Background: the outer arm of a palletizing robot, between elbow and wrist. Its mass loads every drive behind it.

Datum: elbow axis; x rearward, y toward the link arm, z up (mm).

1. Elbow reducer on a seat at y = 100, facing +y: body Ø296, flange Ø350, twenty M12 on Ø324.
2. Elbow motor at y = −116, facing −y, on the same axis: pilot Ø180, four M12 on Ø215.
3. Wrist reducer at x = −1100, seat y = 20, facing −y: body Ø222, flange Ø270, twelve M10 on Ø248.
4. Cable clamps facing +y, two M8 each, 100 apart in height: centres (−560, 136, 20) and (−850, 170, 0). A cable saddle on top at (−200, 25, 212), two M6, 44 apart.
5. Two M10 crash buffers at y = 146: one at x = 142, z = 181, the other at x = −228, z = −28. They point rearward and down, at 55° and 66°. Each gives 65 kN.
6. Peak elbow torque 19 kN m.
7. Wash-down; 400 a year.
8. A load pad on top at (−365, 60, 218), two M10, 40 apart in y. A rubber plug closes a Ø40 opening that faces +y at (−1150, 144, −72).

Low mass with three drive seats and a closed, stiff section points to a hollow aluminium casting. A356 in sand, aged to T6, suits 400 a year.

The wall is 12 mm. At its slimmest the arm is about 123 × 288 mm outside. Taken as a plain box, even the full 19 kN m would give only about 30 MPa there.

Walls thicken to 42 mm behind the elbow reducer's seat, 40 mm behind the motor's and 36 mm behind the wrist reducer's, for the threads. The openings of these seats also hold the core.

The buffers stand on wide lugs. Under the lug on the flank the wall is thickened by a pad of Ø140, so 65 kN does not bear on 12 mm of metal.

Raised pads bring the cable clamps to their heights. The cable saddle's two M6 holes are 15 mm deep with 13 mm of thread, cut with a bottoming tap; the screws reach 12 mm into them. At 18 mm, the hole nearer the elbow would stop only about 0.4 mm short of the hollow, and the drill's point, 1.5 mm long, would break through and open a way for water. At 15 mm, about 1.9 mm of metal stays under the point. Three small ears with 6.6 mm holes hold the casting for milling. The drives' seats and the cable clamps' pads are milled from 4 mm of stock.

CAD program (FreeCAD, mm):

```python
"""Forearm."""

import math
import FreeCAD as App
import Part
from FreeCAD import Vector

FOREARM_L = 1100
DRAFT = 1.5
SLOPE = math.tan(math.radians(DRAFT))
STOCK = 4  # on the machined faces of castings
LEAD_IN = 1
PITCH = {3: 0.5, 4: 0.7, 5: 0.8, 6: 1, 8: 1.25, 10: 1.5, 12: 1.75, 16: 2, 20: 2.5, 24: 3}
X, Y, Z = Vector(1, 0, 0), Vector(0, 1, 0), Vector(0, 0, 1)
R3_FLANGE, R3_BODY, R3_CASE_RING = 350, 296, (324, 20, 12)  # ring: pitch circle, count, size
R5_FLANGE, R5_BODY, R5_CASE_RING = 270, 222, (248, 12, 10)
MOTOR_CORNER, MOTOR_PILOT, MOTOR_PCD, MOTOR_SCREW = 248, 180, 215, 12
STOP_BACK = 65  # the faces of the stop lugs lie so far behind their spokes
ARM_PLUG = (40, 48)
FOREARM_PARTING, FOREARM_WALL = 60, 12
A3_SEAT, A3_MOTOR_Y, A5_SEAT = 100, -116, 20
FOREARM_ROWS = [
    (-FOREARM_L, -146, 146, 26, 150, 0, 5, 5, 3.5), (-940, -140, 148, 23, 146, 0, 4, 4, 3.5), (-750, -134, 152, -32, 134, 0, 3.4, 3.4, 3.5),
    (-480, -134, 168, -76, 116, 0, 3.2, 3.2, 4), (-260, -160, 196, -98, 100, 0, 3.2, 3.2, 4.5), (-110, -200, 212, -108, 96, 0, 3.2, 3.2, 5), (0, -212, 212, -110, 95, 0, 3.2, 3.2, 5)]
A3_STOP_R, A3_STOP_Y, A3_STOPS = 220, 146, ((145, -1), (-24, 1))
A3_LUG, A3_LUG_Y = ((70, 0), (252, 0), (214, 62), (70, 140)), 12
A3_LUG_PAD = (140, 30)  # diameter and depth of the thick wall under the lug on the flank
TOP_LUG, TOP_LUG_R, BELLY_EAR, BELLY_EAR_R, EAR_D, EAR_T = 94, 256, -62, 240, 44, 30
HARNESS_PADS, LOAD_PAD = ((-560, 136, 20), (-850, A3_STOP_Y + 24, 0)), (-365, 60, 218)
FOREARM_TABS, TAB_W, SADDLE_AT = [(x, y, z) for x, y in ((-470, 120), (-960, 152)) for z in (-55, 55)], 36, (-200, 25, 212)
FLANK_TAB, FLANK_TAB_SIZE, TIP_NOSE = (-340, 111, -10), (50, 80), (164, 15)  # nose: its reach from A5, and half its width
CREASE, CREASE_R = ((-120, -112, 15), (-380, -91, 15), (-650, -49, 15)), 12  # the crest of the rib on the motor side
TIP_DISH, TIP_DISH_Y, TIP_PLUG = 90, 138, (-1150, 144, -72)
CONDUIT_CLAMP_SCREWS = 100
SADDLE_LENGTH, SADDLE_WIDTH, SADDLE_PITCH = 60, 20, 44


def polar(r, angle):
    return r * math.cos(math.radians(angle)), r * math.sin(math.radians(angle))


def circle_of(pcd, count, start=0):
    return [polar(pcd / 2, start + 360 * k / count) for k in range(count)]


def grid(dx, dy, x=0, y=0):
    return [(x + i * dx / 2, y + j * dy / 2) for i in ((-1, 1) if dx else (0,)) for j in ((-1, 1) if dy else (0,))]


def facing(origin, normal):
    """A work plane that looks along normal."""
    across = Y if abs(normal.x) > 0.999 else X
    return App.Placement(Vector(origin), App.Rotation(across, Vector(), normal, "ZXY"))


def shifted(plane, x, y, z):
    return plane * App.Placement(Vector(x, y, z), App.Rotation())


def drilled(plane, spots, d, depth):
    steps = [(0, 0), (d / 2, 0), (d / 2, -depth), (0, -depth)]
    return [turned(steps, shifted(plane, x, y, 0)) for x, y in spots]


def tapped(plane, spots, size, thread, run_out=None):
    pitch = PITCH[size]
    d = round(size - pitch + 0.01, 1)
    depth = thread + (run_out or 3 * pitch)
    steps = [(0, 0), (size / 2, 0), (size / 2, -thread), (d / 2, -thread), (d / 2, -depth), (0, -depth)]
    return [turned(steps, shifted(plane, x, y, 0)) for x, y in spots]


def outline(corners, less=0, height=0):
    """A wire through corners (u, v) or (u, v, radius), drawn in by less."""
    if sum(a[0] * b[1] - a[1] * b[0] for a, b in zip(corners, corners[1:] + corners[:1])) < 0:
        corners = corners[::-1]
    points = [Vector(c[0], c[1], height) for c in corners]
    turns = []
    for k, corner in enumerate(corners):
        behind = (points[k] - points[k - 1]).normalize()
        ahead = (points[(k + 1) % len(points)] - points[k]).normalize()
        inward = Z.cross(ahead + behind) * (1 / (1 + ahead.dot(behind)))
        if len(corner) > 2:
            centre, radius = points[k] + inward * corner[2], corner[2] - less
            middle = centre - Vector(inward).normalize() * radius
            turns.append([centre - Z.cross(behind) * radius, middle, centre - Z.cross(ahead) * radius])
        else:
            turns.append([points[k] + inward * less])
    edges = []
    for turn, following in zip(turns, turns[1:] + turns[:1]):
        if len(turn) == 3:
            edges.append(Part.Arc(*turn).toShape())
        edges.append(Part.LineSegment(turn[-1], following[0]).toShape())
    return Part.Wire(edges)


def turned(profile, plane):
    """A profile of (radius, height), revolved about the plane's normal."""
    solid = Part.Face(outline(profile)).revolve(Vector(0, 0, 0), Y, 360)
    upright = App.Placement(Vector(0, 0, 0), App.Rotation(X, 90))
    return solid.transformed((plane * upright).toMatrix())


def ring(bore, d, z0, z1, plane):
    return turned([(bore / 2, z0), (d / 2, z0), (d / 2, z1), (bore / 2, z1)], plane)


def seat(d, depth, plane):
    """A bore with its lead-in."""
    return turned([(0, 0), (d / 2 + LEAD_IN, 0), (d / 2, -LEAD_IN), (d / 2, -depth), (0, -depth)], plane)


def boss(d, height, plane, stock=0):
    """A drafted boss whose top, without its stock, lies in the plane."""
    return turned([(0, stock), (d / 2 - 2 * SLOPE * stock, stock), (d / 2 + 2 * SLOPE * height, -height), (0, -height)], plane)


def lug(corners, plane, above, below):
    """An outline on the parting plane, drawn both ways with draft."""
    levels = [outline(corners, SLOPE * abs(height), height) for height in (-below, 0, above)]
    return Part.makeLoft(levels, True, True).transformed(plane.toMatrix())


def rectangle(x0, x1, y0, y1, radius):
    return [(x0, y0, radius), (x1, y0, radius), (x1, y1, radius), (x0, y1, radius)]


def tab(top, length, width, parting):
    """A low pad on the +Y side of a casting."""
    x, y, z = top
    return lug(rectangle(x - length / 2, x + length / 2, z - width / 2, z + width / 2, 8), side(parting), 5, y - parting)


def spline(points, start, end):
    """A cubic curve through points at the parameters 0, 1, 2..., with the given derivatives at its ends."""
    last = len(points) - 1
    factors, slopes = [0], [start]
    for k in range(1, last):
        factors.append(1 / (4 - factors[-1]))
        slopes.append(((points[k + 1] - points[k - 1]) * 3 - slopes[-1]) * factors[-1])
    slopes.append(end)
    for k in range(last - 1, 0, -1):
        slopes[k] = slopes[k] - slopes[k + 1] * factors[k]
    inner = [points[k] * 2 - points[k + 1] + (slopes[k] * 2 + slopes[k + 1]) * (1 / 3) for k in range(1, last)]
    poles = [points[0], points[0] + start * (1 / 3), *inner, points[-1] - end * (1 / 3), points[-1]]
    curve = Part.BSplineCurve()
    curve.buildFromPolesMultsKnots(poles, [4] + [1] * (last - 1) + [4], [float(k) for k in range(last + 1)], False, 3)
    return curve.toShape()


def section(parting, x, z0, z1, y0, y1, crest, n_top, n_bottom, n_far):
    """The outline across X: z0 to z1 at the parting, y0 to y1 at the height crest. n: 2 an ellipse, 6 nearly square."""
    edges, count = [], 16
    for wide, powers in ((y0 - parting, (n_top, n_bottom)), (y1 - parting, (n_far, n_far))):
        fine = []
        for k in range(401):
            t = k * math.pi / 400
            power, high = (powers[0], z1 - crest) if k <= 200 else (powers[1], z0 - crest)
            c, s = abs(math.cos(t)), abs(math.sin(t)) if 0 < k < 400 else 0
            r = (c ** power + s ** power) ** (-1 / power)
            lean = math.copysign(min(2 * SLOPE * abs(wide), 0.5 * abs(high)), high)
            fine.append(Vector(x, parting + wide * r * s, crest + (high - lean * r * s) * r * c))
        run = [0]
        for a, b in zip(fine, fine[1:]):
            run.append(run[-1] + (b - a).Length)
        points, i = [fine[0]], 0
        for k in range(1, count):
            s = run[-1] * k / count
            while run[i + 1] <= s:
                i += 1
            points.append(fine[i] + (fine[i + 1] - fine[i]) * ((s - run[i]) / (run[i + 1] - run[i])))
        points.append(fine[-1])
        ways = [Vector(0, way * wide, -2 * SLOPE * abs(wide)).normalize() * (run[-1] / count) for way in (1, -1)]
        edges.append(spline(points, *ways))
    return Part.Wire(edges)


def barrel_end(row, depth):
    """Rows that close a body round a joint's axis, from the tip to the row itself."""
    x, z0, z1, y0, y1, crest, *powers = row
    return [(x + depth * math.sqrt(1 - f * f), crest + (z0 - crest) * f, crest + (z1 - crest) * f, y0, y1, crest, *powers, 1 - (1 - f) ** 4)
            for f in (0.12, 0.2, 0.3, 0.4, 0.5, 0.6, 0.7, 0.8, 0.87, 0.93, 0.97, 0.99)]


def even(rows, count=36):
    """Rows at even steps, on curves that pass through the given ones and never overshoot them."""
    steps = [math.hypot(b[0] - a[0], max(abs(v - u) for u, v in zip(a[1:5], b[1:5]))) for a, b in zip(rows, rows[1:])]
    rates = [[(v - u) / h for u, v in zip(a, b)] for a, b, h in zip(rows, rows[1:], steps)]
    slopes = [rates[0], *([2 * p * q / (p + q) if p * q > 0 else 0 for p, q in zip(a, b)] for a, b in zip(rates, rates[1:])), rates[-1]]
    out = []
    for i in range(count):
        s, k = i * sum(steps) / (count - 1), 0
        while k < len(steps) - 1 and s > steps[k]:
            s, k = s - steps[k], k + 1
        t, h = s / steps[k], steps[k]
        out.append([(1 + 2 * t) * (1 - t) ** 2 * a + t * (1 - t) ** 2 * h * p + t * t * (3 - 2 * t) * b + t * t * (t - 1) * h * q
                    for a, b, p, q in zip(rows[k], rows[k + 1], slopes[k], slopes[k + 1])])
    return out


def sewn(faces):
    shell = Part.Compound(faces)
    shell.sewShape()
    return shell.Shells[0]


def panelled(solid, around, along):
    """The same loft with its two long faces laid out in smooth panels, which a metre of casting needs to be faceted truly."""
    def poles(a, b, c, d):
        return [a, (b * 18 - a * 5 - c * 9 + d * 2) * (1 / 6), (c * 18 - d * 5 - b * 9 + a * 2) * (1 / 6), d]

    panels = []
    for face in [f for f in solid.Faces if isinstance(f.Surface, Part.BSplineSurface)]:
        u0, u1, v0, v1 = face.ParameterRange
        net = [[face.valueAt(u0 + (u1 - u0) * i / (3 * around), v0 + (v1 - v0) * j / (3 * along)) for j in range(3 * along + 1)]
               for i in range(3 * around + 1)]
        for i, j in ((i, j) for i in range(around) for j in range(along)):
            lines = [poles(*line[3 * j:3 * j + 4]) for line in net[3 * i:3 * i + 4]]
            surface = Part.BezierSurface()
            surface.increase(3, 3)
            for m, across in enumerate(zip(*lines)):
                for n, pole in enumerate(poles(*across)):
                    surface.setPole(m + 1, n + 1, pole)
            panels.append(surface.toShape())
    edges = sewn(panels).Edges
    ends = []
    for x in [f.CenterOfMass.x for f in solid.Faces if isinstance(f.Surface, Part.Plane)]:
        rim = [e for e in edges if abs(e.CenterOfMass.x - x) < 0.001]
        ends.append(Part.Face(Part.Wire(Part.sortEdges(rim)[0])))
    return Part.makeSolid(sewn(panels + ends))


def body(rows, parting, start, end, panels):
    """A smooth solid through rows (x, z0, z1, y0, y1, crest, n top, n bottom, n far side); start, end: radius of a barrel that closes it."""
    def closed(row, depth):
        return [(*r[:3], *(parting + (y - parting) * r[-1] for y in r[3:5]), *r[5:-1]) for r in barrel_end(row, depth)]
    sections = [section(parting, *row) for row in even(closed(rows[0], -start) + list(rows) + closed(rows[-1], end)[::-1])]
    return panelled(Part.makeLoft(sections, True, False, False, 8), *panels)


def inside(rows, wall):
    """The rows of the room within a wall of that thickness."""
    def slope(k, i):
        a, b = rows[max(k - 1, 0)], rows[min(k + 1, len(rows) - 1)]
        return (b[i] - a[i]) / (b[0] - a[0])
    return [(r[0], *(r[i] + wall * math.hypot(1, slope(k, i)) * (1 if i % 2 else -1) for i in range(1, 5)), *r[5:]) for k, r in enumerate(rows)]


def side(y):
    """The plane of a side view: across is X, up is Z."""
    return facing((0, y, 0), Vector(0, -1, 0))


def spoke(centre, rise, along, across=0):
    """(x, z) on a spoke that rises from the forward direction."""
    c, s = polar(1, rise)
    return centre[0] - c * along + s * across, centre[1] + s * along + c * across


def at_y(spot, y):
    return Vector(spot[0], y, spot[1])


def spots(bolts):
    pcd, count, size = bolts
    return circle_of(pcd, count, 180 / count)


CENTRE = [(0, 0)]
CLAMP_HOLE = 6.6  # holds the casting on the machine's table


def stop_lug(centre, rise, hand, corners, radius):
    """corners: along the spoke, and behind the lug's face."""
    return [(*spoke(centre, rise, along, hand * (across + STOP_BACK)), radius) for along, across in corners]


def buffer_plane(centre, rise, hand, r, y, parting=0):
    """On the drafted face of a stop lug."""
    return facing(at_y(spoke(centre, rise, r, hand * (STOP_BACK + SLOPE * (y - parting))), y), at_y(spoke((0, 0), rise, 0, -hand), SLOPE))


def buffer_holes(planes):
    return [h for plane in planes for h in tapped(plane, CENTRE, 10, 22)]


PAD_SCREWS = grid(CONDUIT_CLAMP_SCREWS, 0)


def post(centre, rise, r0, r1, half):
    return [(*spoke(centre, rise, along, across), 10) for along, across in ((r0, -half), (r1, -half), (r1, half), (r0, half))]


A5 = (-FOREARM_L, 0)
A3_PLANE, A3_MOTOR_PLANE, A5_PLANE = facing((0, A3_SEAT, 0), Y), side(A3_MOTOR_Y), facing(at_y(A5, A5_SEAT), Vector(0, -1, 0))
FOREARM_SEATS = (R3_FLANGE + 8, A3_PLANE), (MOTOR_CORNER + 10, A3_MOTOR_PLANE), (R5_FLANGE + 6, A5_PLANE)
A3_BUFFERS = [buffer_plane((0, 0), rise, hand, A3_STOP_R, A3_STOP_Y, FOREARM_PARTING) for rise, hand in A3_STOPS]
PAD_PLANES = [App.Placement(Vector(pad), App.Rotation(Z, Vector(), Y, "ZXY")) for pad in HARNESS_PADS]
TIP_CLAMP, TIP_PLANE, TIP_PLUG_PLANE = spoke(A5, -100, 162), facing(at_y(A5, TIP_DISH_Y), Y), facing(TIP_PLUG, Y)
SADDLE_PLANE, SADDLE_SCREWS = facing(Vector(SADDLE_AT) - Z * (SLOPE * (FOREARM_PARTING - SADDLE_AT[1])), Z - Y * SLOPE), grid(SADDLE_PITCH, 0)
FOREARM_CLAMPS = [spoke((0, 0), TOP_LUG, TOP_LUG_R), spoke((0, 0), BELLY_EAR, BELLY_EAR_R), TIP_CLAMP]
FOREARM_CLAMP_HOLES = drilled(side(FOREARM_PARTING - EAR_T / 2), FOREARM_CLAMPS, CLAMP_HOLE, EAR_T + 2)
FLANK_LUG = spoke((0, 0), A3_STOPS[1][0], A3_STOP_R - 20, STOP_BACK + 30)
FOREARM_HOLES = (tapped(A3_PLANE, spots(R3_CASE_RING), R3_CASE_RING[2], 28) + tapped(A3_MOTOR_PLANE, circle_of(MOTOR_PCD, 4, 45), MOTOR_SCREW, 26)
                 + tapped(A5_PLANE, spots(R5_CASE_RING), R5_CASE_RING[2], 23) + [h for plane in PAD_PLANES for h in tapped(plane, PAD_SCREWS, 8, 17)]
                 + tapped(facing(LOAD_PAD, Z), grid(0, 40), 10, 20) + buffer_holes(A3_BUFFERS)
                 + tapped(SADDLE_PLANE, SADDLE_SCREWS, 6, 13, 2))  # a short run-out keeps the drill's point out of the hollow


def harness_pad(x, z):
    """Its outline at the parting."""
    return rectangle(x - 36, x + 36, z - 68, z + 68, 12)


def forearm_blank():
    parting = side(FOREARM_PARTING)
    parts = [boss(d, abs(plane.Base.y - FOREARM_PARTING), plane, STOCK) for d, plane in FOREARM_SEATS]
    for rise, hand in A3_STOPS:
        stop = lug(stop_lug((0, 0), rise, hand, A3_LUG, 6), parting, FOREARM_PARTING - A3_LUG_Y, A3_STOP_Y + 24 - FOREARM_PARTING)
        parts.append(stop.cut(turned([(0, -8), (186, -8), (190, 80), (0, 80)], A3_PLANE)))
    parts += [lug(harness_pad(x, z), parting, 5, y + STOCK - FOREARM_PARTING) for x, y, z in HARNESS_PADS]
    parts.append(lug(rectangle(LOAD_PAD[0] - 32, LOAD_PAD[0] + 32, 100, LOAD_PAD[2], 8), parting, 38, 36))
    (x, z), r = FOREARM_CLAMPS[1], EAR_D / 2
    for ear in (post(A5, -100, 120, 178, r), post((0, 0), TOP_LUG, 150, TOP_LUG_R + r, r), [(-300, -120), (x, z - r + 2), (x, -120)]):
        parts.append(lug(ear, parting, EAR_T / 2, EAR_T / 2))
    parts.append(turned([(0, -EAR_T / 2), (r - 0.5, -EAR_T / 2), (r, 0), (r - 0.5, EAR_T / 2), (0, EAR_T / 2)], facing((x, FOREARM_PARTING, z), Y)))
    parts += [tab(FLANK_TAB, *FLANK_TAB_SIZE, FOREARM_PARTING), *(tab(top, TAB_W, TAB_W, FOREARM_PARTING) for top in FOREARM_TABS)]
    parts.append(lug(post(A5, 0, 120, *TIP_NOSE), parting, 5, EAR_T))
    x, y, z = SADDLE_AT
    parts.append(lug(rectangle(x - SADDLE_LENGTH / 2 - 10, x + SADDLE_LENGTH / 2 + 10, 100, z, 8), parting, FOREARM_PARTING - y + SADDLE_WIDTH / 2 + 3, 5))
    spine = Part.Arc(*(Vector(spot) + Y * CREASE_R for spot in CREASE)).toShape()
    start = spine.FirstParameter
    circle = Part.makeCircle(CREASE_R)
    circle.Placement = App.Placement(spine.valueAt(start), App.Rotation(Z, Vector(), spine.tangentAt(start), "ZXY"))
    parts.append(Part.Wire([spine]).makePipeShell([Part.Wire([circle])], True, False))
    blank = parts[0].multiFuse(parts[1:]).removeSplitter()
    blank = blank.fuse(body(FOREARM_ROWS, FOREARM_PARTING, FOREARM_ROWS[0][2], FOREARM_ROWS[-1][2], (16, 22))).removeSplitter()
    return blank.cut(turned([(0, 0), (TIP_DISH / 2, 0, 6), (TIP_DISH / 2 + 3, 30), (0, 30)], TIP_PLANE))


def forearm_openings():
    return [boss(d - 20, 105, shifted(plane, 0, 0, 50)) for d, plane in ((R3_BODY, A3_PLANE), (MOTOR_PILOT, A3_MOTOR_PLANE), (R5_BODY, A5_PLANE))]


def forearm_room():
    rows = inside(FOREARM_ROWS, FOREARM_WALL)
    room = body(rows, FOREARM_PARTING, rows[0][2], rows[-1][2], (16, 22))
    room = room.cut([ring(0, 420, -42, 20, A3_PLANE), ring(0, 256, -40, 20, A3_MOTOR_PLANE), ring(0, 284, -36, 20, A5_PLANE),
                     ring(0, TIP_DISH + 2 * FOREARM_WALL, -FOREARM_WALL, 20, TIP_PLANE)])
    room = room.cut(ring(0, A3_LUG_PAD[0], -A3_LUG_PAD[1], 20, facing(at_y(FLANK_LUG, A3_SEAT), Y)))
    return room.multiFuse(forearm_openings()).removeSplitter()


part = forearm_blank().cut(forearm_room())
part = part.cut([ring(0, R3_FLANGE + 14, 0, 10, A3_PLANE), seat(R3_BODY, 43, A3_PLANE), ring(0, MOTOR_CORNER + 16, 0, 10, A3_MOTOR_PLANE), seat(MOTOR_PILOT, 6, A3_MOTOR_PLANE),
                 ring(0, R5_FLANGE + 12, 0, 10, A5_PLANE), seat(R5_BODY, 37, A5_PLANE), *(ring(0, 160, 0, 10, plane) for plane in PAD_PLANES)])
part = part.cut([ring(0, ARM_PLUG[1] + 2, 0, 10, TIP_PLUG_PLANE), ring(0, ARM_PLUG[0], -2 * FOREARM_WALL, 0, TIP_PLUG_PLANE)])
part = part.cut(FOREARM_CLAMP_HOLES + FOREARM_HOLES)

result = part.removeSplitter()
Part.show(result)
```
